The upper half of a robotic mower's sliding front bumper. In mm: x from the middle, y rearward from the front axle, z up from the lawn.

- Guides: four fixed necks, 7.7 across, at (±121,-133) and (±121,-114). Shoulders above them at z = 121.3, caps below at z = 117.7.
- Travel: 5 rearward, then 1.6 more as four rubber buffers, 4.4 thick, meet a fixed case at y = -158. The buffers, 20 wide and 14 high, sit on this part at x = ±11 and ±82, z = 111.
- Two return springs, 9 across, press forward from the case at x = ±40, z = 111; their front ends are at y = -184. Beside each spring, 6.2 from its axis, the case has two ribs that stand out to y = -161.5 and reach from above down to z = 105.
- Lower half: joins at z = 101, with screw holes at (±79,-187) and (±228,-152).
- An 8.6 screwdriver passes upward at (±65,-168) and (±111,-100).
- Tyres begin at y = -123. Shield the front out to x = ±280.
- Hits of 1.5 J, outdoors; 3,000 a year.

The part must slide freely, yet pass a hit from its front to the buffers. Stopping 1.5 J in 1.6 mm peaks near 2 × 1.5/0.0016 = 1.9 kN, or about 470 N a buffer.

I mould it in ASA, which takes knocks and sunlight, as a shell with walls of about 3 mm, open at the joint. The back wall leans from y = -167 at the joint to -168 at the top, so that the buffers touch the case after 5 mm.

The top wall is also the slide. At 3 mm thick it has 0.3 mm of play above and below between shoulders and caps. Its two slots are 8.4 mm wide and run from y = -143.5 to -110.1. Their rear ends stop the bumper in front; at the other end the buffers stop it before the slots do.

Ribs inside hold the springs, and four bosses take the lower half's screws. Notches let the screwdriver past. The shell reaches x = ±290, and its horns rise 9 mm above the top wall.

By itself, the back wall would be too weak. Between the openings for the springs, 60 mm of it would hang from the top wall alone, and two buffers push on them with 940 N, 7 mm below the top wall's underside: 940 × 7/(60 × 3²/6) = 73 MPa, where ASA yields near 45. The top wall would bend with it: its middle lies 8.5 mm above the push, which makes up to 940 × 8.5/(60 × 3²/6) = 89 MPa. So two ribs stand inside behind each buffer, 6 mm to either side of the buffer's middle, from the top wall down to z = 102 and from the back wall right to the front wall. They are 2.2 mm thick at the top wall and 1.8 at their lower edge. Over those 60 mm, the top wall and four ribs have 309 mm² and a section modulus of 685 mm³, with the push 4.6 mm below their centroid: 940/309 + 940 × 4.6/685 = 9 MPa.

The back edge above those openings would also strike the case's ribs after 6.4 mm, just before the full 6.6. It is cut forward to y = -168.5 there, which leaves 0.4 mm at full travel.

CAD program (build123d, mm):

```python
"""Bumper top."""

import math
from functools import cache
from build123d import *

WALL, DRAFT = 3, 1
RIB_COVE = 0.8
PILOT = 3.1
BOSS = 8
ACCESS_D = 8.6  # lets a screw and its driver through
SEAL = [(30, -171, 150), (62, -163, 150), (88, -139, 150), (105, -98, 151), (121, -36, 152), (139, 42, 154), (154, 130, 161), (162, 210, 175), (163, 280, 193), (162, 345, 220), (158, 392, 235),
        (148, 416, 236), (128, 426, 236), (100, 427, 236), (70, 427, 236), (35, 427, 236)]
LID_SCREW_STATIONS, LID_REAR_SCREWS = (1, 3, 5, 7, 9), [(x, 433) for x in (-92, -28, 28, 92)]
CASE = (-102, 102, -158, -30)
BUMPER_JOINT = 101
BUMPER_TOP = 121
BUMPER_TRAVEL = 5
BUMPER_LAND = 1  # both halves end in a blunt rim at their joint
BUMPER_PLAN = [(112, -216, 600), (230, -195, 120), (268, -180, 25), (288, -152, 15), (290, -135, 2), (256, -141, 20), (213, -128, 30), (138, -100, 6), (109, -100, 4), (109, -167, 12)]
BUMPER_CREST = [(108, -192, 500), (222, -163, 100), (256, -152, 8), (280, -147, 3), (284, -138, 1), (256, -142, 20), (213, -129, 30), (138, -101, 6), (110, -101, 4), (110, -168, 12)]
BUMPER_WINDOW = [(124, -163, 3), (166, -156, 3), (178, -143, 3), (142, -133, 3)]
BUMPER_SCREWS = [(s * x, y) for s in (1, -1) for x, y in ((79, -187), (228, -152))]
MOUNT_X, MOUNT_Y = 121, (-133, -114)
BUMPER_SPRING, BUMPER_SPRING_AT = (9, 0.9, 26, 36), (40, 111)
BUFFER_X, BUFFER_GIVE = (-82, -11, 11, 82), 1.6
UP = Vector(0, 0, 1)
CUT_OUT = Mode.SUBTRACT
ASIDE = Mode.PRIVATE


def tan(degrees):
    return math.tan(math.radians(degrees))


def rect(x0, x1, y0, y1, r=0):
    return [(x0, y0, r), (x1, y0, r), (x1, y1, r), (x0, y1, r)]


def sided(spots, s):
    return [(s * x, *rest) for x, *rest in spots]


def both(half):
    """A whole outline from its left half."""
    return [*half, *((-x, *rest) for x, *rest in reversed(half))]


def outline(points, z=0, inset=0):
    """A closed wire through corners (x, y, radius), moved inward by inset."""
    corners = [Vector(p[0], p[1], z) for p in points]
    turn = math.copysign(1, sum(a.cross(b).Z for a, b in zip(corners, corners[1:] + corners[:1])))
    arcs = []
    for k, p in enumerate(corners):
        a, b = (p - corners[k - 1]).normalized(), (corners[(k + 1) % len(corners)] - p).normalized()
        p += UP.cross(a + b) * (turn * inset / (1 + a.dot(b)))
        r = points[k][2] if len(points[k]) > 2 else 0
        if r:
            r, half = max(r - math.copysign(1, a.cross(b).Z * turn) * inset, 0.4), math.radians(a.get_angle(b)) / 2
            arcs.append([p - a * r * math.tan(half), p + (b - a).normalized() * r * (1 / math.cos(half) - 1), p + b * r * math.tan(half)])
        else:
            arcs.append([p])
    edges = []
    for arc, after in zip(arcs, arcs[1:] + arcs[:1]):
        edges += [Edge.make_three_point_arc(*arc)] if len(arc) > 1 else []
        edges.append(Edge.make_line(arc[-1], after[0]))
    return Wire(edges)


def stack(*wires):
    """A loft through outlines, straight from each to the next."""
    return loft([Face(wire) for wire in wires], ruled=True, clean=False, mode=ASIDE).solid()


def prism(points, z0, z1, draft=DRAFT, inset=0):
    """The outline at z0, leaning in by draft on its way to z1."""
    if not draft:
        return extrude(Face(outline(points, z0, inset)), amount=z1 - z0, dir=UP, clean=False, mode=ASIDE).solid()
    return stack(outline(points, z0, inset), outline(points, z1, inset + abs(z1 - z0) * tan(draft)))


def block(x0, x1, y0, y1, z0, z1, r=0, draft=0):
    return prism(rect(x0, x1, y0, y1, r), z0, z1, draft)


def pad(x, y, w, l, z0, z1, r=0, draft=DRAFT):
    return block(x - w / 2, x + w / 2, y - l / 2, y + l / 2, z0, z1, r, draft)


def along_y(points, y0, y1, draft=0):
    """A front outline (x, z) from y0 to y1."""
    return Plane.XZ.location * prism(points, -y0, -y1, draft)


def post(x, y, d, z0, z1, draft=DRAFT):
    """A round boss or core, d across at its tip z1 and wider toward its root z0."""
    return Solid.make_cone(d / 2 + abs(z1 - z0) * tan(draft), d / 2, abs(z1 - z0), Plane((x, y, z0), z_dir=(0, 0, z1 - z0)))


def level(choice, *heights):
    return [edge for edge in choice if any(all(abs((edge @ t).Z - z) < 1e-3 for t in (0, 0.4, 1)) for z in heights)]


def eased(plan, least):
    """An outline with no corner tighter than a radius."""
    return [(x, y, max(r, least)) for x, y, r in plan]


def rounded(core, r, *heights):
    """A core whose edges at these heights leave round inside corners."""
    return core.fillet(r, level(core.edges(), *heights))


def footed(rib, z):
    """A rib with a round root, on a patch of the level face at z on which it stands or from which it hangs, for ribs that cross others."""
    box = rib.bounding_box()
    patch = block(box.min.X - 2, box.max.X + 2, box.min.Y - 2, box.max.Y + 2, z, box.min.Z - 0.2 if box.center().Z > z else box.max.Z + 0.2)
    whole = patch.fuse(rib)
    return whole.fillet(RIB_COVE, level(new_edges(patch, rib, combined=whole), z))


def slopes(points):
    """The way of a rail at each of its points, shortened where their steps are uneven."""
    steps = [b - a for a, b in zip(points, points[1:])]
    run = lambda v: math.hypot(v.X, v.Y)
    means = [(a / run(a) + b / run(b), 2 * run(a) * run(b) / (run(a) + run(b))) for a, b in zip(steps, steps[1:])]
    inner = [way * (length / run(way)) for way, length in means]
    return [steps[0], *inner, steps[-1]]


def flipped(p):
    return Vector(-p.X, p.Y, p.Z)


def ring_ways(rail):
    points = [Vector(p) for p in rail]
    return slopes([flipped(points[0]), *points, flipped(points[-1])])[1:-1]


def moved(rail, out=0, up=0, z=None):
    """A half outline moved outward and up, or laid flat at height z. out and up may be lists."""
    each = lambda v: v if isinstance(v, list) else [v] * len(rail)
    normals = [Vector(w.Y, -w.X, 0).normalized() for w in ring_ways(rail)]
    return [(p[0] + n.X * o, p[1] + n.Y * o, p[2] + u if z is None else z) for p, n, o, u in zip(rail, normals, each(out), each(up))]


def lid_screws():
    """x, y and height of the screws that close the mower's chassis from below; the driver for the front four passes this part."""
    spots = moved(SEAL, 6, -9)
    return [(s * round(spots[k][0]), round(spots[k][1]), round(spots[k][2])) for k in LID_SCREW_STATIONS for s in (1, -1)] + [(x, y, SEAL[-1][2] - 9) for x, y in LID_REAR_SCREWS]


DRIVER_NOTCHES = [(x, y) for x, y, _ in lid_screws() if y < MOUNT_Y[1] + 20]  # for the front screws of the lid


def driver_notches(root):
    return [post(x, y, ACCESS_D, root, BUMPER_JOINT + math.copysign(1, BUMPER_JOINT - root)) for x, y in DRIVER_NOTCHES]


@cache
def make_bumper_top():
    plan, crest, lug = both(BUMPER_PLAN), both(BUMPER_CREST), BUMPER_TOP - WALL
    windows = [[(s * x, y, r) for x, y, r in BUMPER_WINDOW] for s in (1, -1)]
    pointed = lambda corners: [(x, y, r if abs(x) < 275 else 0) for x, y, r in corners]
    horn = lambda s, low, high, z0, z1: stack(outline(sided(low, s), z0), outline(sided(high, s), z1))
    horn_out = [(240, -182), (266, -176), (284, -152), (287, -138), (244, -143)], [(274, -158), (277, -157), (282, -150), (285, -139.5), (274, -144)], BUMPER_JOINT + 1, BUMPER_TOP + 9
    horn_in = [(242, -176), (264, -172), (280, -152), (283, -142), (246, -146.5)], [(270, -157.5), (273, -156), (278, -150), (281, -143), (270, -147)], BUMPER_JOINT - 0.4, BUMPER_TOP + 4
    x, z = BUMPER_SPRING_AT
    with BuildPart() as bumper:
        add([stack(outline(plan, BUMPER_JOINT), outline(plan, BUMPER_JOINT + BUMPER_LAND, 0.1), outline(crest, BUMPER_TOP)), *(horn(s, *horn_out) for s in (1, -1))])
        room = rounded(stack(outline(pointed(plan), BUMPER_JOINT - 0.5, 3), outline(pointed(eased(crest, 5)), lug, 2.8)), 1, lug)
        ribs = [pad(u + side * 6, -190, 2.2, 60, lug + 1, BUMPER_JOINT + 1, draft=0.6) for u in BUFFER_X for side in (1, -1)]  # they pass the buffers' push to the front wall
        add([room.cut(*(footed(prism(w, BUMPER_TOP, BUMPER_JOINT - 1, inset=-WALL - 0.5, draft=1), lug) for w in windows), *ribs), *(horn(s, *horn_in) for s in (1, -1))], mode=CUT_OUT)
        add([post(*p, ACCESS_D + 3, BUMPER_JOINT - 1, lug, 4) for p in DRIVER_NOTCHES], mode=CUT_OUT)  # the wall ends bluntly beside the notches
        add([*(post(*p, BOSS, lug + 1, BUMPER_JOINT) for p in BUMPER_SCREWS), *(pad(s * x, CASE[2] - BUMPER_SPRING[2] - 1.3, 16, 2.6, lug + 1, z - 7, draft=0.6) for s in (1, -1)),
             *(pad(s * x + side * 6.2, CASE[2] - BUMPER_SPRING[2] + 2, 2.2, 7, lug + 1, z - 6, draft=0.6) for s in (1, -1) for side in (1, -1))])
        add([*(prism(w, BUMPER_TOP + 1, BUMPER_JOINT - 1, 1) for w in windows), *(post(*p, PILOT - 0.2, BUMPER_JOINT - 0.5, BUMPER_JOINT + 17, 0.55) for p in BUMPER_SCREWS), *driver_notches(BUMPER_TOP + 1),
             *(block(s * MOUNT_X - 4.2, s * MOUNT_X + 4.2, MOUNT_Y[0] - 3.9 - BUMPER_TRAVEL - BUFFER_GIVE, MOUNT_Y[1] + 3.9, lug - 1, BUMPER_TOP + 1, 3.9) for s in (1, -1)),
             *(along_y([(s * x - 10, BUMPER_JOINT - 1), (s * x + 10, BUMPER_JOINT - 1), (s * x + 9, z + 6), (s * x - 9, z + 6)], -173, -160) for s in (1, -1)),
             *(pad(s * x, CASE[2] - 5.3, 17, 10.6, BUMPER_TOP + 1, z + 5) for s in (1, -1))], mode=CUT_OUT)  # the last clear the case's ribs at full travel
    return bumper.part


result = make_bumper_top()
```
